Each end of a robot's cast link arm has a round opening through which a ring of screws is tightened. A lid keeps grinding dust and fingers out. Both ends should take the same lid.

Measured from the hub's centre:
- the opening is 170 mm across, in a flat machined face 207 mm across;
- six M5 threads lie on a 188 mm circle, evenly spaced;
- at one end only, a gauge with a 19 mm hexagon stands level with this face, 110 mm from the centre and midway between two threads. It must stay reachable with the lid on.

The hub is vented, so there is no pressure on the lid, and no load beyond a knock. It comes off for service. Demand is 2,400 a year.

With no pressure and no load, a flat disc is enough: 2 mm DC01, laser-cut, tumbled to take off the burr, and powder-coated.

Its 204 mm diameter covers the thread circle with 8 mm to spare and stays inside the machined face. Six 5.5 mm holes pass the M5 screws.

The gauge would foul the rim, as its hexagon comes within about 99 mm of the centre. A 26 mm circle cut round the gauge's centre takes a bite 5 mm deep from the edge and leaves 2 mm round the hexagon's corners. Between the bite and the opening, 12 mm of lid still lies on the face. The other end does not need the bite, but it does no harm there, and one part number serves both hubs.

The part in FreeCAD (millimetres):

```python
"""Hub cover."""

import math
import FreeCAD as App
import Part
from FreeCAD import Vector

CLEAR = {3: 3.4, 4: 4.5, 5: 5.5, 6: 6.6, 8: 9, 10: 11, 12: 13.5, 16: 17.5, 20: 22}
SHEET = 2
MID_PCD = 220  # at the gauge's end of the link; the gauge stands on its pcd
HUB_COVER_D = 204
HUB_COVER_PCD = 188


def polar(r, angle):
    return r * math.cos(math.radians(angle)), r * math.sin(math.radians(angle))


def ring(pcd, count, start=0):
    return [polar(pcd / 2, start + 360 * k / count) for k in range(count)]


cover = Part.makeCylinder(HUB_COVER_D / 2, SHEET)
for x, y in ring(HUB_COVER_PCD, 6):
    cover = cover.cut(Part.makeCylinder(CLEAR[5] / 2, SHEET, Vector(x, y, 0)))
cover = cover.cut(Part.makeCylinder(26 / 2, SHEET, Vector(0, MID_PCD / 2, 0)))  # clears the gauge

result = cover
Part.show(result)
```
